- Guides one lower corner of a folding door on an enclosed benchtop robot. One stands on each front post, left and right.
- Datum: centre of the door's guide pin with the door shut.
- Post: an upright flat, reaching 17 mm ahead of the datum and 13 mm behind, with a 4 mm wall. A groove 5.4 mm wide runs up it, centred on the datum.
- Pin: acetal, 8 mm across, rising 205 mm in a straight line. It ends 0.6 mm short of the flat, and its 13 mm shoulder stays 3.5 mm off it.
- The track stops the pin at both ends. A hand may pull with 60 N, all on one side.
- Right side only: a microswitch on two M2 screws, 32.9 mm below the datum, 0.75 mm ahead of it and 8.75 mm behind.
- Room: deck 58 mm below, roof 321 mm above.
- 400 a year.

The pin needs a straight path with two firm ends, so the track is a flat plate with one slot, laser-cut from 3.04 mm aluminium 5052 and anodised.

The slot is 8.4 mm wide, which gives the pin 0.4 mm of play. It is 213 mm long, so the 8 mm pin travels 205 mm and stops on either end. The plate leaves 0.5 mm to the pin's shoulder. The pin reaches 2.4 mm into it, and a 60 N pull presses with 60 / (8 × 2.4) = 3.1 MPa.

The plate is 30 mm wide, like the flat, and 362 mm high. Five M3 screws stand in a row 11 mm ahead of the slot's centreline. There they miss the post's groove, and their 5.7 mm heads clear the passing shoulder by 1.6 mm.

All holes go straight through, so one plate fits both posts, with its other face to the post on the right. Every plate gets the switch's two M2 threads.

The part in OpenSCAD (millimetres):

```openscad
// Door track.

$fn = 96;

POST_Y = 217;
POST_Z = 30;
POST_L = 484;
ROOF_Z = POST_Z + POST_L;
ROOF_T = 8;
DOOR_Y = -230;
FOLD_Z = 450;
FLAP_Y = -100;
DOOR_OPEN = 90;
HINGE_R = 5;
GUIDE_Z = 193;
GUIDE_H = 50;
GUIDE_PIN = 8;
TRACK_T = 3.04;
TRACK_HOLES = [198:75:498];
TRACK_OUT = 11;
CLEAR_3 = 3.4;  // clearance hole for M3

// Axes of the door's linkage, as [y, z]
ROOF_AXIS = [FLAP_Y, ROOF_Z + ROOF_T + HINGE_R];
FOLD_AXIS = [DOOR_Y + HINGE_R, FOLD_Z];
GUIDE_AXIS = [-POST_Y, GUIDE_Z];
FLAP = FOLD_AXIS - ROOF_AXIS;
FOLD_OPEN = ROOF_AXIS + [FLAP[0] * cos(DOOR_OPEN) + FLAP[1] * sin(DOOR_OPEN),
                         FLAP[1] * cos(DOOR_OPEN) - FLAP[0] * sin(DOOR_OPEN)];
DOOR_LIFT = FOLD_OPEN[1] - sqrt(pow(norm(FOLD_AXIS - GUIDE_AXIS), 2) - pow(FOLD_OPEN[0] + POST_Y, 2)) - GUIDE_Z;

SWITCH_TIP = [-2.5, 8.9];
SWITCH_HOLES = 9.5;
SWITCH_TRAVEL = 1;
SWITCH = [6.5 + SWITCH_TIP[0], -GUIDE_H / 2 + SWITCH_TRAVEL - SWITCH_TIP[1]];


module rounded_rectangle(size, r) {
    offset(r = r)
        translate([r, r])
            square([size[0] - 2 * r, size[1] - 2 * r]);
}

// Upright slot, centred
module slot(length, width) {
    hull()
        for (s = [-1, 1])
            translate([0, s * (length - width) / 2])
                circle(d = width);
}

module track_profile() {
    difference() {
        translate([-2 - 30 / 2, -42])
            rounded_rectangle([30, ROOF_Z - GUIDE_Z + 41], 2);

        translate([0, DOOR_LIFT / 2])
            slot(DOOR_LIFT + GUIDE_PIN, GUIDE_PIN + 0.4);

        // Screws to the post
        for (z = TRACK_HOLES)
            translate([-TRACK_OUT, z - GUIDE_Z])
                circle(d = CLEAR_3);

        // Microswitch screws
        for (s = [-1, 1])
            translate(SWITCH + [s * SWITCH_HOLES / 2, 0])
                circle(d = 2);
    }
}

rotate([90, 0, 90])
    linear_extrude(height = TRACK_T)
        track_profile();
```
